Two parallel rods guide the carriage of a syringe pump and tie its frame together, so 600 are needed a year.
- Ball bushes for 8 mm shafts run along the rod over 140 mm.
- The rod passes through four plates with reamed 8.05 mm holes and lines them up. The outer faces of the outermost two are 245 mm apart.
- At each end an M4 x 10 screw with a 0.8 mm washer presses on the plate's outer face. The washer must always bear on the plate and not on the rod, yet overtightening must not draw the plates together.
- The carriage tilts each rod with 1.5 N m at full thrust and 3.7 N m when the pump is blocked, anywhere along the travel. The inner plates stand 171 mm apart.
- When the pump is blocked, the rod also carries up to 160 N of pull.
- Dry bench, wiped with a damp cloth.

Rolling balls need a hard, ground surface, and bought linear shafting has one. I take 8 mm hardened shaft steel with chrome against damp cloths, so only the ends need work. Strength is no issue: 3,700 N mm on a section modulus of π x 8³/32 = 50 mm³ gives 74 MPa.

The length is 244.8 mm, which is 0.1 mm short at each end. The washers thus bear on the plates first, and the rod stops them after 0.1 mm, before they draw the plates further.

Each end is faced, then drilled and tapped M4 in the core, which is soft under the hard skin. The screw reaches 9.1 mm into the rod. The thread is 11 mm deep and the drilling 13 mm, so the screw can't bottom. A chamfer of 0.5 mm helps the rod into the plates and keeps its edge from scraping the balls when a bush is slid on.

The part in build123d (millimetres):

```python
"""Guide rod."""

from math import radians, tan
from build123d import *

SHEET = 10
BASE_LENGTH = 171
REAR_GAP = 20
FRONT_GAP = 14
PITCH = {3: 0.5, 4: 0.7, 6: 1}
ROD_D = 8
ROD_SHORT = 0.1  # at each end, so that the washers always bear on the plates; the rod stops them from drawing the plates further
ROD_CHAMFER = 0.5
ROD_THREAD_DEPTH = 11
ROD_DRILL_DEPTH = 13
MOTOR_X = -2 * SHEET - REAR_GAP
END_PLATE_X = BASE_LENGTH + SHEET + FRONT_GAP
FRONT_X = END_PLATE_X + SHEET
ROD_LENGTH = FRONT_X - MOTOR_X - 2 * ROD_SHORT

core = (4 - PITCH[4]) / 2
with BuildPart() as rod:
    with BuildSketch(Plane.XZ):  # M4 in each end
        Polygon((2, 0), (ROD_D / 2 - ROD_CHAMFER, 0), (ROD_D / 2, ROD_CHAMFER), (ROD_D / 2, ROD_LENGTH / 2), (0, ROD_LENGTH / 2),
                (0, ROD_DRILL_DEPTH + core * tan(radians(31))), (core, ROD_DRILL_DEPTH), (core, ROD_THREAD_DEPTH), (2, ROD_THREAD_DEPTH), align=None)
    revolve(axis=Axis.Z)
    mirror(about=Plane.XY.offset(ROD_LENGTH / 2))

result = rod.part
```
